The bed lift of a large printer stands on four rails that run from front to back in the welded base, in two pairs with 307 mm between their middle lines, and fill the 1276 mm between the front and rear tubes. From the middle of a rail's length, the lift's plates lie on top with 7 mm holes at 35, 557 and 623 mm each way and the floor with 5.5 mm holes at 450 mm, while a belt guard is screwed on below at 340 mm, 11 mm off the middle line toward the machine's centre, because panel bosses sit under the outer rails 9 mm the other way. Belt drives between the rails hang 43.5 mm below the top face and must stay above the guard; a jammed bed can press 1360 N on a rail 48 mm from its end, and 600 rails are needed a year.

What fixes the height here is the belt drive, not the load. Parts hang 43.5 mm below the top face, so a 40 mm tube would let them stick out underneath; the rail is S235 tube 80 mm high, 40 mm wide and 3 mm thick, sawn to 1276 mm. The jam load then gives 1360 N x 48 mm / 12,000 mm³ = 5.4 MPa at a screw hole.

All threads are blind rivet nuts, since the closed tube can't be reached from inside. The top has six 9 mm holes for M6 under the lift's plates and two 7 mm holes for M5 under the floor; two more M5 holes below take the guard. These lie 11 mm off the middle line, which keeps the guard's edge away from the panel bosses. All ten holes are drilled after welding, because welding distorts the base, while the lift's plates have only 1 mm of play on their screws and the floor just 0.5 mm. Only a 4 mm pilot for one of the M6 holes comes before, as a vent, because the welds close both ends of the tube and trapped hot air would blow through them; the 9 mm hole swallows the pilot even if it ends up 2.5 mm off.

CAD program (build123d, mm):

```python
"""Base rail."""

from build123d import *

WIDTH = 1600
SIDE = WIDTH / 2
T = 1.5
LEAD_IN = 0.5  # chamfer at the mouth of each rivet nut's hole
RIVET_NUTS = {4: (6, 9.2, 4.5, 4.7), 5: (7, 10.4, 5.5, 5.6), 6: (9, 11.8, 6.5, 7.2)}  # hole, length as set, length of thread, bore of the neck
CASTOR_H = 77
CASTOR_PAD = (80, 30, 15)
TUBE, TUBE_WALL, TUBE_R, BASE_H = 40, 3, 4, 80
FRAME_X, FRAME_Y, FRAME_TOP = SIDE - 2 * T, 678, 1358
BASE_Z = CASTOR_H + CASTOR_PAD[2]
DECK_Z = BASE_Z + BASE_H
BASE_MID, TOP_MID = BASE_Z + BASE_H / 2, FRAME_TOP - TUBE / 2
TUBE_X, TUBE_Y = FRAME_X - TUBE / 2, FRAME_Y - TUBE / 2
INNER_Y = FRAME_Y - TUBE
SIDE_SCREW_X = 786
SIDE_SCREWS_TOP = (-620, -320, 0)
MIDDLE_SCREWS, REAR_SCREWS = (-190, 190), (320, 620)
BACK_SCREWS_TOP = (-420, -140, 140, 420)
FLOOR_SCREWS = (-450, 450)
GUARD_SCREWS = (-340, 340)
GUARD_OFFSET = 11
LINER_SCREWS = (330, 760, 1190)
MAGNET_X = 130
MAGNET_ZS = (125, 1329)
LIFT_Y = 590
FOOT_PLATE_SCREWS = 33
TOP_PLATE_SCREWS = ((500, 650), (630, 650))
MOTOR_PLATE_SCREWS = 35
Y_MOUNT_SCREWS = (1329, 1347)
LAMP_SCREWS = 880
TROUGH_LEGS = (140, 480)
TROUGH_LEG_SCREWS = 28
TROUGH_SCREW_X = 765
XP = (1, 0, 0)
YP = (0, 1, 0)
YN = (0, -1, 0)
UP = (0, 0, 1)
DOWN = (0, 0, -1)
BOTH = (-1, 1)
CUT = Mode.SUBTRACT
ON_BASE = (Align.CENTER, Align.CENTER, Align.MIN)


def at(point, way=UP, across=None):
    """The place at a point, with its z axis along way and its x axis along across."""
    return Location(Plane(origin=point, x_dir=across or (YP if way[0] else XP), z_dir=way))


def span(length, middle=0):
    return middle - length / 2, middle + length / 2


def boss(d, length, points=((0, 0, 0),), way=UP, mode=Mode.ADD):
    with Locations(*[at(p, way) for p in points]):
        Cylinder(d / 2, length, align=ON_BASE, mode=mode)


def drill(d, depth, points=((0, 0, 0),), way=UP):
    boss(d, depth, points, way, CUT)


def lead_ins(d, points, way):
    with Locations(*[at(p, way) for p in points]):
        Cone(d / 2 + LEAD_IN, d / 2, LEAD_IN, align=ON_BASE, mode=CUT)


def rivet_holes(rows):
    """Countersunk holes for rivet nuts in a tube's wall."""
    for d, points, way in rows:
        drill(RIVET_NUTS[d][0], TUBE_WALL, points, way)
        lead_ins(RIVET_NUTS[d][0], points, way)


def prism(sketch, axis, ends, mode=Mode.ADD):
    """Extrudes a sketch along an axis. Its coordinates are (y, z) along X, (x, z) along Y and (x, y) along Z."""
    plane, way = {"X": (Plane.YZ, XP), "Y": (Plane.XZ, YP), "Z": (Plane.XY, UP)}[axis]
    start = Pos(Vector(way) * min(ends)) * plane.location
    extrude([f.moved(start) for f in sketch.faces()], amount=abs(ends[1] - ends[0]), dir=way, mode=mode)


def oblong(w, h, r, centres=((0, 0),)):
    """Rectangles with round corners; with r half the height or width, slots."""
    with BuildSketch() as face:
        with Locations(*centres):
            if 2 * r < min(w, h):
                RectangleRounded(w, h, r)
            else:
                SlotOverall(max(w, h), min(w, h), rotation=0 if w > h else 90)
    return face.sketch


def tube(axis, ends, w=TUBE, h=TUBE, wall=TUBE_WALL, r=TUBE_R):
    prism(oblong(w, h, r), axis, ends)
    prism(oblong(w - 2 * wall, h - 2 * wall, max(r - wall, 0.5)), axis, ends, CUT)


TOP_RAIL_NUTS = [
    (6, [(s * x, y - TUBE_Y, TUBE / 2) for s in BOTH for x, y in TOP_PLATE_SCREWS], DOWN),
    (4, [(s * MAGNET_X, TUBE / 2, MAGNET_ZS[1] - TOP_MID) for s in BOTH], YN),
]
FRAME_NUTS = {  # the rivet nuts of each tube: thread, places, way in
    "Base cross rail": [(4, [(s * MAGNET_X, -TUBE / 2, MAGNET_ZS[0] - BASE_MID) for s in BOTH], YP)],
    "Base rail": [
        (6, [(0, s * y, BASE_H / 2) for s in BOTH for y in (MOTOR_PLATE_SCREWS, *span(2 * FOOT_PLATE_SCREWS, LIFT_Y))], DOWN),
        (5, [(0, y, BASE_H / 2) for y in FLOOR_SCREWS], DOWN),
        (5, [(-GUARD_OFFSET, y, -BASE_H / 2) for y in GUARD_SCREWS], UP),
    ],
    "Jamb": [(5, [(0, TUBE / 2, z - DECK_Z) for z in LINER_SCREWS], YN)],
    "Top front rail": [*TOP_RAIL_NUTS, (4, [(x, 0, -TUBE / 2) for x in span(LAMP_SCREWS)], UP)],
    "Top rear rail": [
        *TOP_RAIL_NUTS,
        (5, [(x, 0, TUBE / 2) for x in BACK_SCREWS_TOP], DOWN),
        (5, [(0, -TUBE / 2, z - TOP_MID) for z in Y_MOUNT_SCREWS], YP),
    ],
    "Top side rail": [
        (5, [(SIDE_SCREW_X - TUBE_X, y, TUBE / 2) for y in SIDE_SCREWS_TOP + MIDDLE_SCREWS + REAR_SCREWS], DOWN),
        (4, [(TROUGH_SCREW_X - TUBE_X, y, TUBE / 2) for leg in TROUGH_LEGS for y in span(TROUGH_LEG_SCREWS, leg)], DOWN),
    ],
}

with BuildPart() as p:
    tube("Y", span(2 * INNER_Y), h=BASE_H)
    rivet_holes(FRAME_NUTS["Base rail"])

result = p.part
```
